A pool cleaner carries a sealed float in a loop at its top. Please design the right half, which closes it.

Origin: the eye's centre on the loop's centre plane; x rearward, z up, y to the right. The eye is a smooth curve through (-37, -6.5), (-32, 1), (-18, 9), (0, 13.5), (17, 14), (27, 9), (28.5, 0), (21, -8), (5, -13), (-14, -14.5), (-26, -14), (-34, -11.5). It widens 1° toward each side. The loop's side face is at y = 7.5, with a 1.8 mm land round the eye.

The left half, in ASA with a 2 mm wall, already passes through the eye. Its rim lies at y = 5.2, 0.3 mm inside the eye's curve: a 1 mm outer land, and inside it a step 1.4 mm deep.

Your half must displace at least 14 cm³ outside the loop and stay tight at 0.3 bar, in sun and chlorine. 60,000 a year.

The joint has to stay tight for years, so this half is injection moulded in ASA like its mate, and the two are welded ultrasonically. A 2.5 mm skirt enters the eye to meet the rim. Its 1.2 mm tongue drops into the step with 0.2 mm to spare below. On the 1 mm land stands a ridge 0.4 mm high, which melts to make the seal.

Outside the loop it swells into a dome that reaches y = 24.3. That displaces about 1,630 mm² × 16.6 mm × 0.61 = 17 cm³. A dome also carries the outside pressure with little bending; it is 2 mm thick at the crown. Its shoulder stays 0.2 mm off the loop's face, so the weld closes fully before the halves clamp the loop.

The model, in build123d:

```python
"""Right float. The axes run as in the brief, but the eye's centre lies at (22, 0, 152)."""

import math
from build123d import *

class Curve(tuple):
    """Points that a smooth closed outline runs through."""


DRAFT = 1.0                     # degrees, on the skirt, outside and inside
LOOP = Curve(((-15, 145.5), (-10, 153), (4, 161), (22, 165.5), (39, 166), (49, 161), (50.5, 152), (43, 144), (27, 139), (8, 137.5), (-4, 138), (-12, 140.5)))   # the float's eye
LOOP_HALF, LOOP_LAND = 7.5, 1.8
FLOAT_HALF, FLOAT_WALL, FLOAT_CENTRE = 24.5, 2, (22, 152)
SEAT_PLAY = 0.2
FLOAT_SHOULDER = LOOP_HALF + SEAT_PLAY
FLOAT_SEAM = FLOAT_SHOULDER - 2.5
WELD_STEP, WELD_LAND, DIRECTOR = 1.2, 1, (0.4, 0.6)         # locating step; the land, and its energy director: high, wide


def lean(depth, angle=DRAFT):
    """What a drafted wall leans over that depth."""
    return depth * math.tan(math.radians(angle))


def outline(corners, grow=0.0):
    """A closed outline through corners (x, y) or (x, y, radius), grown outward by grow."""
    points = [Vector(*c[:2]) for c in corners]
    hand = math.copysign(1, sum(a.cross(b).Z for a, b in zip(points, points[1:] + points[:1])))
    if isinstance(corners, Curve):
        curve, steps = Edge.make_spline(points, periodic=True), 3 * len(points)
        spots = [curve @ (k / steps) + (curve % (k / steps)).cross(Vector(0, 0, hand * grow)) for k in range(steps)]
        return Face(Wire([Edge.make_spline(spots, periodic=True, parameters=list(range(steps + 1)))]))
    turns = []
    for k, corner in enumerate(corners):
        come, go = (points[k] - points[k - 1]).normalized(), (points[(k + 1) % len(points)] - points[k]).normalized()
        angle = math.atan2(come.cross(go).Z, come.dot(go))
        out = (come + go).normalized().cross(Vector(0, 0, hand))
        side = math.copysign(1, angle * hand)
        radius = max(corner[2] + side * grow, 0.2) if len(corner) > 2 else 0
        tip, reach = points[k] + out * (grow / math.cos(angle / 2)), radius * abs(math.tan(angle / 2))
        turns.append((tip - come * reach, tip - out * (side * radius * (1 / math.cos(angle / 2) - 1)), tip + go * reach, radius))
    edges = []
    for (start, crown, end, radius), following in zip(turns, turns[1:] + turns[:1]):
        if radius:
            edges.append(Edge.make_three_point_arc(start, crown, end))
        edges.append(Edge.make_line(end, following[0]))
    return Face(Wire(edges))


def side(corners, y, grow=0.0):
    """An outline seen from the side (x, z), at y."""
    return Pos(0, y, 0) * (Plane.XZ * outline(corners, grow))


def ruled(*sections):
    return Solid.make_loft([s.outer_wire() for s in sections], ruled=True)


def polar(radius, angle):
    return radius * math.cos(math.radians(angle)), radius * math.sin(math.radians(angle))


def dome(corners, grow, foot, top):
    """A smooth dome on a side outline, from y = foot to y = top."""
    rim, rings = side(corners, 0, grow).outer_wire(), []
    centre = Vector(FLOAT_CENTRE[0], 0, FLOAT_CENTRE[1])
    for angle in (0, 14, 28, 42, 56, 70, 82):
        size, rise = polar(1, angle)
        size -= 0.2 * rise * (1 - rise)     # draft at the rim
        rings.append(Pos(0, foot + (top - foot) * rise, 0) * rim.scale(size, about=centre))
    return Solid.make_loft(rings)


def weld_joint(corners, skin, seam, hand):
    """The step that is cut in a cup's rim (hand -1), or its lid's tongue and ridge. The ridge is drawn as moulded, and melts into the cup's land."""
    step, (high, wide) = skin - WELD_LAND, DIRECTOR
    if hand < 0:
        return Solid.extrude(side(corners, seam - WELD_STEP - 0.2, step + 0.05), (0, 2 * WELD_STEP, 0))
    tongue = Solid.extrude(side(corners, seam - WELD_STEP, step - 0.05), (0, WELD_STEP + 0.5, 0))
    middle = skin - WELD_LAND / 2
    ridge = (ruled(side(corners, seam + 0.1, middle + way * wide * 0.6), side(corners, seam - high, middle + way * 0.05)) for way in (1, -1))
    return [tongue, next(ridge).cut(next(ridge))]


hand = 1

shoulder, deep = hand * FLOAT_SHOULDER, hand * (FLOAT_SHOULDER + 2)
skin = -SEAT_PLAY - lean(FLOAT_SEAM)
room = lambda y: skin - FLOAT_WALL - lean(abs(y - FLOAT_SEAM))
with BuildPart() as half:
    add(dome(LOOP, LOOP_LAND - 0.6, shoulder, hand * FLOAT_HALF))
    add(ruled(side(LOOP, FLOAT_SEAM, skin), side(LOOP, shoulder, skin + lean(abs(shoulder - FLOAT_SEAM)))))
    add(weld_joint(LOOP, skin, FLOAT_SEAM, hand), mode=Mode.SUBTRACT if hand < 0 else Mode.ADD)
    add(ruled(side(LOOP, FLOAT_SEAM - hand * 2, room(FLOAT_SEAM)), side(LOOP, deep, room(deep) - 0.04)), mode=Mode.SUBTRACT)
    add(dome(LOOP, room(deep) - 0.3, deep - hand * 0.1, hand * (FLOAT_HALF - FLOAT_WALL)), mode=Mode.SUBTRACT)

result = half.part
```
